A 450 g quadcopter flies on four propellers, and this one serves the two corners that turn anticlockwise seen from above. Owners break them and fit new ones by hand.

- Stud: M4 x 0.7, right-hand, 9.5 mm long, the lowest 1.3 mm relieved; the seat at its foot is 8.6 mm across.
- Lift: 1.1 N in hover at about 6,100 rpm, 2.4 N at 8,900 rpm, for as little power as possible.
- Room: the neighbouring axes are 220 mm away, with equal propellers; at least 20 mm must stay between the discs. The motor's pod ends 4.7 mm below the seat.
- Outdoors, 0 to 40 °C.
- 100,000 a year, besides spares.

Least power means the largest disc, so I go near the limit: 185 mm, which keeps 35 mm to the next disc. Two blades are enough for 1.1 N, and they pack flat.

The blade is widest at 27 mm radius, about 22 mm, and narrows to the tip, where drag costs most. It thins from 2.5 mm near the hub to 0.8 at the tip, with edges of 0.6. At 8,900 rpm a blade of about 2 g pulls with some 80 N on roughly 14 mm² beside the hub, near 6 MPa, and its lift adds about 15 in bending. Stiffness rules, then, not strength, and nylon with 30 % glass gives it and still survives grass. It is moulded, as a twisted blade in these numbers must be.

The lowest edge hangs about 1 mm below the seat, clear of the pod. The hub is about 10.7 mm across at its widest and 15.5 high, which gives fingers a grip. Its thread runs 10.6 mm deep, past the stud's end, so the hub always meets its seat first.

The part in CadQuery (millimetres):

```python
"""Propeller B."""

import math
import cadquery as cq

STUD_D = 4
STUD_PITCH = 0.7
HUB = [(5.2, 0), (5.35, 4.3), (5.2, 7), (4.5, 10.6), (3, 13.7), (1.3, 15.2), (0, 15.5)]    # radius, height
HUB_CORE, HUB_THREAD = 12.5, 10.6
BLADE = [(2, 3.2, 5, -3.2, 3.6, 2.8), (6, 3.8, 5.2, -3.7, 3.2, 2.7), (10.5, 4.8, 5.3, -5, 2.3, 2.5), (15, 5.8, 5.4, -8.2, 1, 2.3), (20, 6.7, 5.4, -12, -0.3, 2.2), (27, 7.7, 5.4, -13.9, -0.8, 2.1),
         (36, 8.5, 5.3, -12.4, -0.1, 1.9), (46, 8.8, 5.1, -10.3, 0.7, 1.7), (58, 8.3, 4.9, -8.4, 1.6, 1.5), (70, 7.1, 4.7, -6.6, 2.4, 1.3), (80, 5.7, 4.6, -5, 3, 1.1),
         (87, 4.4, 4.5, -3.7, 3.4, 1), (90.8, 3.1, 4.4, -2.4, 3.7, 0.9), (92.5, 1.2, 4.2, -0.6, 4, 0.8)]
BLADE_EDGE, CAMBER = 0.6, 0.035


def sin(a):
    return math.sin(math.radians(a))


def between(rows, s):
    """The row at s, counted in rows, on a smooth curve through all of them."""
    k = max(min(int(s), len(rows) - 2), 0)
    t, b, c = s - k, rows[k], rows[k + 1]
    a = rows[k - 1] if k else [2 * p - q for p, q in zip(b, c)]
    d = rows[k + 2] if k + 2 < len(rows) else [2 * q - p for p, q in zip(b, c)]
    return [q + t * ((r - p) + t * ((2 * p - 5 * q + 4 * r - u) + t * (3 * (q - r) + u - p))) / 2 for p, q, r, u in zip(a, b, c, d)]


def faired(rows, steps):
    """The rows with steps - 1 more between each two."""
    return [between(rows, k / steps) for k in range((len(rows) - 1) * steps + 1)]


def curve(points):
    if len(points) == 2:
        return cq.Edge.makeLine(*points)
    return cq.Edge.makeSpline(points, parameters=list(range(len(points))))


def section(points, corners):
    """A closed outline through the points: curves from corner to corner."""
    ring = [*points, *points]
    return cq.Wire.assembleEdges([curve(ring[a:b + 1]) for a, b in zip(corners, [*corners[1:], corners[0] + len(points)])])


def lofted(grid, corners):
    return cq.Solid.makeLoft([section(row, corners) for row in grid])


def blade_row(row):
    """The mean line of a section from trailing to leading edge, and half its thickness there."""
    r, lead, lead_z, trail, trail_z, thick = row
    out = []
    for u in (0, 0.12, 0.3, 0.5, 0.68, 0.83, 0.94, 1):
        z = trail_z + (lead_z - trail_z) * u + 4 * CAMBER * (lead - trail) * u * (1 - u)
        out.append((cq.Vector(r, trail + (lead - trail) * u, z), BLADE_EDGE / 2 + (thick - BLADE_EDGE) / 2 * sin(180 * u**1.5) ** 0.8 if 0 < u < 1 else BLADE_EDGE / 2))
    return out


def propeller_outside():
    grid = [[*(p + cq.Vector(0, 0, t) for p, t in line), *(p - cq.Vector(0, 0, t) for p, t in line[::-1])] for line in map(blade_row, faired(BLADE, 2))]
    blade = cq.Workplane(obj=lofted(grid, [0, 7, 8, 15]))
    hub = (
        cq.Workplane("XZ")
        .lineTo(*HUB[0])
        .lineTo(*HUB[1])
        .spline(HUB[2:], tangents=[(-0.02, 1), (-1, 0)], includeCurrent=True)
        .close()
        .revolve(360, (0, 0, 0), (0, 1, 0))
    )
    return hub.union(blade).union(blade.rotate((0, 0, 0), (0, 0, 1), 180))


def make_propeller_b():
    """Turns anticlockwise, seen from above."""
    propeller = propeller_outside()
    for d, depth in ((STUD_D - STUD_PITCH, HUB_CORE), (STUD_D, HUB_THREAD)):
        propeller = propeller.cut(cq.Workplane("XY").circle(d / 2).extrude(depth))
    return propeller


result = make_propeller_b()
```
